A screw sets how deep the robot's brush reaches into the glass line. The head's weight rests on that screw, and this piece holds it on the head.

Datum: the head's rear mounting face, at the beam's mid-height. Two horizontal slots 10 above and 10 below take M5 nuts at any position along the beam. The face itself is the hood's 1.5 sheet, which is clamped between this piece and the beam and drilled to suit the bolts. The screw is a headless M8 × 55, upright, 12.5 behind the face. It stands on a fixed pad 23.5 below the datum and must be able to go 6 further down. A lock nut secures it from above, turned with a socket that passes over the screw. The robot's fixed front beam begins 42 behind the face.

The screw carries about 410 N steadily and 1.2 kN in van knocks. Wet and gritty outdoors. 400 a year.

A plain block is enough, milled on six sides from 6061-T6 and anodised. It measures 23 mm from the face, 44 mm wide and 32 mm high, which leaves 19 mm to the fixed beam.

The screw's hole runs down through it, 12.5 mm from the face. Only the upper 16 mm is threaded. That is twice the screw's diameter, a sound length in aluminium, and it lies directly under the lock nut. The lower half is a Ø9 clearance hole, so the tap stays short.

The bottom is 7.5 mm above the pad. With a standard nut on top, 8.7 mm of screw shows above it, so the 6 mm of adjustment still leaves the nut full of thread.

Four M5 bolts pass straight through, 28 mm apart across and 20 mm in height, clear of the screw. The slots run across the load, so their edges stop the block from sliding up the beam.

The model, in build123d:

```python
"""Depth block."""

from build123d import *

THIN = 1.52
CLEAR = {3: 3.4, 4: 4.5, 5: 5.5, 6: 6.6, 8: 9, 10: 11}
BLOCK = (23, 44, 32)
BLOCK_BOLTS = 28
DEPTH_X = 366
RAIL_X = 390
RAIL_W = 20
RAIL_PITCH = 20
RAIL_BACK = RAIL_X - RAIL_W / 2
HOOD_BACK = RAIL_BACK - THIN
X, Y, Z = Vector(1, 0, 0), Vector(0, 1, 0), Vector(0, 0, 1)
SIDES = (-1, 1)  # right, left
DOWN = (Align.CENTER, Align.CENTER, Align.MAX)


def at(origin, z=Z, x=None):
    """A place whose z axis points along z."""
    return Location(Plane(origin, x_dir=x or (Y if abs(z.X) > 0.99 else (X - z * z.X).normalized()), z_dir=z))


def block(xs, ys, zs, mode=Mode.ADD):
    with Locations(tuple(sum(v) / 2 for v in (xs, ys, zs))):
        Box(*[abs(b - a) for a, b in (xs, ys, zs)], mode=mode)


def holes(d, places, depth):
    """Holes from each place, against its z axis."""
    with Locations(*places):
        Cylinder(d / 2, depth, align=DOWN, mode=Mode.SUBTRACT)


BLOCK_HOLES = [at((0, s * BLOCK_BOLTS / 2, e * RAIL_PITCH / 2), X) for s in SIDES for e in SIDES]

with BuildPart() as piece:
    block((-BLOCK[0], 0), (-BLOCK[1] / 2, BLOCK[1] / 2), (-BLOCK[2] / 2, BLOCK[2] / 2))
    holes(CLEAR[5], BLOCK_HOLES, BLOCK[0])
    holes(8, [Pos(DEPTH_X - HOOD_BACK, 0, BLOCK[2] / 2)], BLOCK[2] / 2)
    holes(CLEAR[8], [Pos(DEPTH_X - HOOD_BACK, 0, 0)], BLOCK[2] / 2)

result = piece.part
```
